- Closes the stern end of a battery housing at 100 m depth, 1 MPa, and carries its fittings.
- Datum: housing axis; x across, y up, outer side aft.
- The flange is 110 mm across with an 84 mm bore. It has six M3 threads, 7.5 mm deep, on a 103 mm circle, one at the top, and an O-ring of 88 mm bore in its face.
- Fittings: two M14 x 1.5 cable glands with 20 mm collars, 27 mm long; a switch and a vent, M10 x 1.5 with 16 mm collars. Stems are 10 mm long and each has its own face seal.
- Behind the cap a post 20 mm wide stands on the centre line: 15 mm from the cap's outer face from y 20 upward, where it broadens, and 25 mm from it below that, down to a foot at y -48.
- Spanners must reach each fitting.
- Sea water. 100 a year.

The cap is a flat plate under pressure. I turn it from 6061, 110 mm across and 10 thick, and hard anodise it. Supported at the seal's 44 mm radius, it sees 1.25 x 1 MPa x (44/10)² = 24 MPa. Even tripled at a port's edge that is well under the alloy's 276 MPa. Ten millimetres also gives the stems their full thread and leaves nothing standing inside.

Both faces stay flat, since the O-rings' grooves are in the flange and the fittings. Six 3.4 mm holes match the flange.

The glands are longer than the gap to the post, so they must pass beside it. I put them at x ±24, y 20, where their nuts clear it. Switch and vent go below, at x ±22, y -20. Neighbours are then at least 40 mm apart, which leaves room for a spanner, and every thread stays inside the 84 mm bore. The outer edge has a 0.5 mm chamfer.

The model, in build123d:

```python
"""Battery cap."""

from math import cos, radians, sin
from build123d import *

PITCH = {2: 0.4, 3: 0.5, 4: 0.7, 5: 0.8, 6: 1, 10: 1.5, 14: 1.5, 20: 1.5}
CLEARANCE = {2: 2.4, 3: 3.4, 4: 4.5, 5: 5.5, 6: 6.6}
TAP_RUN_OUT = 3  # pitches of drilled hole under a blind thread
TUBE_D = 110
CAP_T, CAP_SCREW_R = 10, 51.5
BATTERY_PORTS = {"plus": (24, 20, 14), "minus": (-24, 20, 14), "switch": (-22, -20, 10), "vent": (22, -20, 10)}
UP, DOWN = (Align.CENTER, Align.CENTER, Align.MIN), (Align.CENTER, Align.CENTER, Align.MAX)


def polar(r, angle):
    return r * cos(radians(angle)), r * sin(radians(angle))


def ring_of(r, count, start=0):
    return [polar(r, start + 360 / count * k) for k in range(count)]


def on_level(points, z):
    return [Pos(x, y, z) for x, y in points]


def drill(places, d, depth):
    with Locations(*places):
        Cylinder(d / 2, depth, align=DOWN, mode=Mode.SUBTRACT)


def tap(places, m, depth, through=False):
    drill(places, m, depth)
    if not through:
        drill(places, m - PITCH[m], depth + TAP_RUN_OUT * PITCH[m])


CAP_SCREWS = ring_of(CAP_SCREW_R, 6, 30)
ports = BATTERY_PORTS

with BuildPart() as cap:
    Cylinder(TUBE_D / 2, CAP_T, align=UP)
    chamfer(cap.edges().sort_by(Axis.Z)[-1], 0.5)
    drill(on_level(CAP_SCREWS, CAP_T), CLEARANCE[3], CAP_T)
    for x, y, m in ports.values():
        tap([Pos(x, y, CAP_T)], m, CAP_T, through=True)

result = cap.part
```
